Two posts hold the rear of a quadcopter's top plate 20 mm above its bottom plate. Taking the post's foot as zero, an M3 screw enters 5.5 mm from below and another 6 mm from above. A soft side panel has a closed eye of 5.1 mm bore that slips over the post between 0.2 and 6.5 mm. The tail moulding surrounds it from 13.5 mm to the top with a bore that narrows from 5.1 to 5.0 mm. The battery on the plate presses down with no more than 15 N. Outdoor use, dry; 6,000 posts a year.

With both soft neighbours bored for about 5 mm, the post is a plain 5 mm round, 20 mm long, without steps that would snag the eye as it slides on. It is turned from 6061-T6 bar.

A 2.5 mm tapping hole runs right through. M3 threads go in 7 mm from each end, which leaves at least 1 mm beyond either screw and saves tapping the middle 6 mm. Round the thread there is 12.6 mm² of metal, so 15 N gives just over 1 MPa; a stronger alloy would bring nothing. Both ends have 0.2 mm chamfers, which help the eye and the tail over the edge.

CAD program (CadQuery, mm):

```python
"""Long standoff."""

import cadquery as cq

PLATE_Z, PLATE_T = 2.5, 2.5
ARM_Z = PLATE_Z + PLATE_T
TOP_Z = 25
TAP_DRILL = {1.6: 1.25, 2: 1.6, 2.5: 2.05, 3: 2.5}
POST_D = 5
SPACER_EDGE = 0.2
SPACER_THREAD = {2: 5, 3: 7}
d = POST_D
length = TOP_Z - ARM_Z
thread = 3

part = (
    cq.Workplane("XY")
    .circle(d / 2)
    .extrude(length)
    .edges("%CIRCLE")
    .chamfer(SPACER_EDGE)
)
part = part.cut(cq.Workplane("XY").circle(TAP_DRILL[thread] / 2).extrude(length))
for z in (0, length - SPACER_THREAD[thread]):
    part = part.cut(
        cq.Workplane("XY", origin=(0, 0, z))
        .circle(thread / 2)
        .extrude(SPACER_THREAD[thread])
    )

result = part
```
